The water inlet manifold of a pump is moulded in PA6-GF30. One of its pipes is left open at the end where the mould's core is drawn, and this part closes it for good.

- Pipe end: flat, 10.6 mm outside, 6.2 mm bore that narrows to about 6.1 mm at 2.5 mm depth.
- Inside: tap water up to 0.8 MPa and 40 °C.
- Must stay tight for the pump's life and is never opened.
- Must find its own centre when it is put in place.
- Needed: 100,000 a year.

Since the joint is never opened, the cap is moulded in the manifold's own PA6-GF30 and welded on. That needs neither seal nor screw.

A disc 2 mm thick and 10.6 mm across matches the pipe's outside. The ring that it shares with the pipe's end has 58 mm² to weld. The water pushes with only 0.8 × 30 mm² = 24 N, or 0.4 MPa on that ring.

A 2.5 mm spigot centres the cap. It tapers from 6.2 to 6.1 mm, as the bore does, and this taper also frees it from the mould. A hole of 2.8 to 3 mm up its middle leaves a wall of about 1.6 mm, near the disc's thickness, so there is no thick lump to sink or warp.

The part in FreeCAD (millimetres):

```python
"""Manifold cap."""

import FreeCAD as App
import Part
from FreeCAD import Vector

BRANCH_D = 10.6
# (diameter, z) points of the outside and of the hollow core
CAP, CAP_CORE = [(BRANCH_D - 0.1, -2), (BRANCH_D, 0), (6.2, 0), (6.1, 2.5)], [(2.8, 0), (3, 2.5)]

# up the outside, then back down the core to the axis
profile = [(0, -2), *[(d / 2, z) for d, z in CAP + CAP_CORE[::-1]], (0, 0)]

wire = Part.makePolygon([Vector(x, 0, z) for x, z in profile + profile[:1]])
result = Part.Face(wire).revolve(Vector(0, 0, 0), Vector(0, 0, 1), 360)
Part.show(result)
```
